The face of a machine controller needs a thin cover sheet that frames its displays and keys. Positions are x, y in mm from the centre of the face. The sheet lies in a recess of the plastic case, 103.4 x 100.4 mm and 0.5 mm deep, under a clear film that must lie flat. Two display windows of 32 x 19 mm, at (6.5, 32) and (6.5, 4.5), lie behind the sheet and are held by the back of its edges. Four round keys of 8 mm stand at x 37, y 39.5 and then every 13.8 mm downward. Three square keys of 12 mm stand at y -29, x 1.5, 19.5 and 37.5. Four lamps shine through at y -15.5, x -34.5, -16.5, 1.5 and 19.5. Fingers press the keys all day, often in dirty gloves. 800 a year.

I cut it from 0.5 mm PET sheet, which fills the recess flush, so the clear film on top has no step to bridge. At 103 x 100 mm it drops in with 0.2 mm all round. PET stays flat and takes glue on both faces.

The display openings are 30 x 17 mm, 1 mm smaller per side than the windows. That rim is what the windows are glued to. The key openings are 0.6 mm larger than the keys, 8.6 mm round and 12.6 mm square, so no key rubs or sticks. The lamps get 3.2 mm holes.

With thirteen openings and a rounded outline, a steel-rule die cuts the whole sheet in one stroke. Such a die is cheap enough for 800 pieces a year.

The model, in CadQuery:

```python
"""Overlay."""

import cadquery as cq

OVERLAY = (103, 100)
OVERLAY_T = 0.5
DISPLAYS = [(6.5, 32), (6.5, 4.5)]
DISPLAY = (32, 19)
ROUND_KEYS, ROUND_KEY_D = [(37, 39.5 - 13.8 * k) for k in range(4)], 8
SQUARE_KEYS, SQUARE_KEY = [(1.5 + 18 * k, -29) for k in range(3)], 12
LAMPS = [(-34.5 + 18 * k, -15.5) for k in range(4)]


def rounded_rects(points, width, height, radius):
    return (
        cq.Workplane("XY")
        .pushPoints(points)
        .rect(width, height)
        .extrude(-OVERLAY_T)
        .edges("|Z")
        .fillet(radius)
    )


def controller_openings(play):
    displays = rounded_rects(DISPLAYS, DISPLAY[0] + play, DISPLAY[1] + play, 1)
    round_keys = (
        cq.Workplane("XY")
        .pushPoints(ROUND_KEYS)
        .circle(ROUND_KEY_D / 2 + 0.3)
        .extrude(-OVERLAY_T)
    )
    square_keys = rounded_rects(SQUARE_KEYS, SQUARE_KEY + 0.6, SQUARE_KEY + 0.6, 2.3)
    lamps = cq.Workplane("XY").pushPoints(LAMPS).circle(3.2 / 2).extrude(-OVERLAY_T)
    return displays.union(round_keys).union(square_keys).union(lamps)


result = rounded_rects([(0, 0)], *OVERLAY, 3).cut(controller_openings(-2))
```
